Under the roof of a 36 kV cabinet, an insulating glass-epoxy stem of 28 mm diameter hangs from a porcelain bushing, with live metal at its lower end. Dust and damp could form a leakage path along it, so a cover is needed that lengthens this path by at least 50 mm; 120 a year. Taking the roof's top as datum, the stem is exposed from -335, where the live metal begins, up to -21. Its top 70 mm lies inside a well in the porcelain, 52 mm across, whose wall must stay clear and dry. The cover goes on from below, after the bushing is in the roof, and must stay put without tools or clamps. Air temperature is -25 to 40 C.

Silicone rubber sheds water, and it can hold itself in place by its own stretch. The bore is 26.4 mm on a 28 mm stem, 6% of stretch, which closes the joint to creeping damp.

The cover runs from the well's floor at -21 down to -225. Inside the well it is a plain tube, moulded at 34 mm, which leaves over 8 mm of air to the wall once it is stretched on. At the lower end it spreads into a disc of 96 mm. Leakage current has to travel about 34 mm out under the disc and about 30 mm back over it. Along its rounded surface the cover measures about 259 mm from the stem to the well's floor, but it hides 204 mm of stem, so the path gains about 55 mm, and still 51 mm if the 4 mm of well floor under the tube's end are taken off. A disc of 88 mm would gain only about 47 mm, and so miss the 50 mm by 3 mm. Because the cover is fitted from below, the disc need not pass through the roof.

A thicker hub of 37 mm and an 8 mm radius support the disc where it joins the tube.

It is moulded in a two-part mould that opens sideways, with a core drawn out of the lower end. The disc's edges are rounded by 2 mm.

The model, in OpenSCAD:

```openscad
// Bushing boot. Stretched over the glass-epoxy stem (CORE_TUBE_D), up to the floor of the porcelain's well.
// z = 0 is the roof's top; the porcelain reaches STEM_L below it.

$fn = 192;

STEM_L = 91;
CORE_TUBE_D = 28;
BOOT_DISC = -222;
BOOT_D = 96;  // 88 would lengthen the leakage path by only 47
BOOT_TUBE_D = 34;
BOOT_HUB_D = 37;
BOOT_HUB_H = 32;
WELL_H = 70;
WELL_Z = WELL_H - STEM_L;

function unit(v) = v / norm(v);
function point(corner) = [corner[0], corner[1]];

// The arc of radius r that rounds corner p, between its neighbours
function rounded(before, p, after, r) =
    let (
        a = unit(before - p),
        b = unit(after - p),
        half = acos(a * b) / 2,
        centre = p + unit(a + b) * r / sin(half),
        start = p + a * r / tan(half) - centre,
        from = atan2(start[1], start[0]),
        sweep = -sign(cross(a, b)) * (180 - 2 * half),
        steps = ceil($fn * abs(sweep) / 360)
    )
    [for (k = [0 : steps])
        centre + r * [cos(from + sweep * k / steps), sin(from + sweep * k / steps)]];

// A face through corners [u, v] or [u, v, radius].
module outline(corners) {
    n = len(corners);
    polygon([
        for (i = [0 : n - 1])
            each len(corners[i]) < 3
                ? [corners[i]]
                : rounded(point(corners[(i + n - 1) % n]), point(corners[i]),
                          point(corners[(i + 1) % n]), corners[i][2])
    ]);
}

// Revolves the profile [radius, z] about z.
module turned(corners) {
    rotate_extrude() outline(corners);
}

inside = CORE_TUBE_D / 2 - 0.8;
hub = BOOT_HUB_D / 2;
tube = BOOT_TUBE_D / 2;

turned([
    [inside, BOOT_DISC - 3],
    [BOOT_D / 2, BOOT_DISC - 3, 2],
    [BOOT_D / 2, BOOT_DISC + 2, 2],
    [hub, BOOT_DISC + 8, 8],
    [hub, BOOT_DISC + BOOT_HUB_H],
    [tube, BOOT_DISC + BOOT_HUB_H + 4],
    [tube, WELL_Z],
    [inside, WELL_Z]
]);
```
